- The head of a small robot sculpture. It should read as a face, in a colour that stands out from the stainless frame.
- Heights are from its underside; sideways sizes are from its centreline.
- Two parallel 1.6 mm stainless wires carry it, one along each cheek, at height 2.4 and 5.62 mm off centre. The block slides on from the front.
- A 1.6 mm wire prop bears on the middle of the front face at height 3.4.
- An eye board, 8.0 mm wide and 1.6 thick, is bonded underneath last. Its lower face lies 0.5 below the underside. Live solder tails stand 0.4 above its upper face, 1.6 mm off centre.
- Room: 12 mm long, 11 mm high.
- Load: its own weight, and bumps through the wires.
- 10 a year.

Brass gives the contrast in colour, takes silver braze and cuts cleanly. At ten a year it is sawn from 10 mm square bar and milled; every feature except the top chamfer is a straight slot.

- Cheeks: a groove 1.0 mm wide and 0.3 deep in each. The wire sinks in 0.18 mm and rests on the groove's edges, so the block can't slip up or down before it is brazed.
- Underside: a channel 8.4 mm wide and 1.1 deep centres the board with 0.2 mm a side and leaves it 0.5 mm proud.
- Above the board, a relief 7.0 mm wide goes up to 2.8 mm. It keeps the brass 1.3 mm above the live tails and leaves a ledge for each edge of the board.
- Front: a slot 1.0 mm high and 0.6 deep is the mouth. It starts at 4.0 mm, so a flat chin 1.2 mm high remains for the prop at 3.4.

The block is 9 mm high, and its top edges are broken by 0.3 mm.

The model, in build123d:

```python
"""Head block."""

from build123d import *

WIRE_D = 1.6
RAIL_Z = 75.0
BLOCK_W, BLOCK_H, BLOCK_EDGE = 10.0, 9.0, 0.3
BLOCK_Z = 71.0
MOUTH_Z, MOUTH_W, MOUTH_DEEP = 4.5, 1.0, 0.6
GROOVE_DEEP = 0.3  # in each cheek, as wide as the mouth; the two carrying wires lie in them
CHANNEL_W, CHANNEL_DEEP = 8.4, 1.1  # locates the eye board
RELIEF_W, RELIEF_DEEP = 7.0, 2.8  # keeps the brass off the eye board's copper
SIDES = (1, -1)
NOSE_Z = RAIL_Z - WIRE_D
UPRIGHT = (Align.CENTER, Align.CENTER, Align.MIN)

with BuildPart() as block:
    Box(BLOCK_W, BLOCK_W, BLOCK_H, align=UPRIGHT)
    chamfer(block.edges().group_by(Axis.Z)[-1], BLOCK_EDGE)
    Box(CHANNEL_W, BLOCK_W, CHANNEL_DEEP, align=UPRIGHT, mode=Mode.SUBTRACT)
    Box(RELIEF_W, BLOCK_W, RELIEF_DEEP, align=UPRIGHT, mode=Mode.SUBTRACT)
    with Locations((0, -BLOCK_W / 2, MOUTH_Z)):
        Box(BLOCK_W, 2 * MOUTH_DEEP, MOUTH_W, mode=Mode.SUBTRACT)
    with Locations(*[(side * BLOCK_W / 2, 0, NOSE_Z - BLOCK_Z) for side in SIDES]):
        Box(2 * GROOVE_DEEP, BLOCK_W, MOUTH_W, mode=Mode.SUBTRACT)

result = block.part
```
